Each half of a bag gripper hangs from two aluminium rails on pieces like this: four to a gripper, 1,600 a year. A fitter must be able to move them along in 25 mm steps with one key.

The rail is a plate on edge, 15 mm thick. Take its lower edge as datum. A row of 9 mm holes at 25 mm pitch runs 13 mm above it. Below, a 12 mm thick carriage plate hangs from your piece, with its top face 8 mm under the rail's edge. The gripper's cylinders push each piece along the rail with 1.7 kN, and it must not creep. A key can reach in only from the outer side. The place is dusty and gets hosed.

The piece straddles the rail: a block of 46 × 100 × 32 mm with a slot 15.8 mm wide, whose 8 mm floor meets the rail's edge.

Two M8 bolts, 50 mm apart, use every second hole in the row. They pass through 14 mm holes in the outer cheek, so their heads press on the rail itself and pull it against the inner cheek, where the threads are. The slot's 0.8 mm play therefore doesn't matter, and the outer cheek isn't bent. At only 10 kN a bolt, friction holds 2 × 10 × 0.15 = 3 kN against the 1.7.

The slot is open at the top, so only the bolts hold the piece up. With them out, that half of the gripper drops, and it weighs over 20 kg. The fitter must lower the gripper onto blocks that carry this half before loosening them.

Two M8 threads from below, one in each cheek, take the carriage. They lie midway between the bolts and so miss them.

6061-T6 bar is light and quick to mill, and the slot needs milling anyway.

The model, in build123d:

```python
"""Rail clamp. z = 0 on the carriage's top face, 8 under the rail's lower edge; y runs along the rail, and +x points to the outer side.
ADJUST_Z and CARRIAGE_TOP are heights from the rail's upper edge."""

from functools import cache
from build123d import *

PITCH = {3: 0.5, 4: 0.7, 5: 0.8, 6: 1, 8: 1.25, 10: 1.5, 12: 1.75, 16: 2, 20: 2.5}
HEAD = {3: 5.5, 4: 7, 5: 8.5, 6: 10, 8: 13, 10: 16, 12: 18, 16: 24}
GRIP_RAIL, ADJUST_Z = (740, 106, 15), -93
ADJUST_PITCH = 25
CLAMP, CLAMP_PLAY = (46, 100, 32), 0.8
CARRIAGE_TOP = -114
UP, DOWN = (Align.CENTER, Align.CENTER, Align.MIN), (Align.CENTER, Align.CENTER, Align.MAX)
CUT = Mode.SUBTRACT
FLIP = Rot(0, 180, 0)
ALONG_X = Location(Plane.YZ)


def holes(places, d, depth, over=0):
    """Plain holes; each place lies on the face, with z pointing out of it."""
    with Locations(*[at * Pos(0, 0, over) for at in places]):
        Cylinder(d / 2, depth + over, align=DOWN, mode=CUT)


def tapped(places, d, depth, over=0):
    """Blind threads, drilled three pitches deeper."""
    holes(places, d, depth, over)
    holes(places, round(d - PITCH[d] + 0.01, 1), depth + 3 * PITCH[d])


CLAMP_SCREWS = (-15.5, 15.5)
CLAMP_BOLTS = (-ADJUST_PITCH, ADJUST_PITCH)


@cache
def make_rail_clamp():
    width, length, height = CLAMP
    with BuildPart() as clamp:
        Box(*CLAMP, align=UP)
        with Locations((CLAMP_PLAY / 2, 0, -GRIP_RAIL[1] - CARRIAGE_TOP)):
            Box(GRIP_RAIL[2] + CLAMP_PLAY, length, height, align=UP, mode=CUT)
        bolts = [Pos(width / 2, y, ADJUST_Z - CARRIAGE_TOP) * ALONG_X for y in CLAMP_BOLTS]
        holes(bolts, HEAD[8] + 1, width / 2)  # the heads bear on the rail itself
        holes(bolts, 8, width)
        tapped([Pos(x, 0) * FLIP for x in CLAMP_SCREWS], 8, 20)
    return clamp.part


result = make_rail_clamp()
```
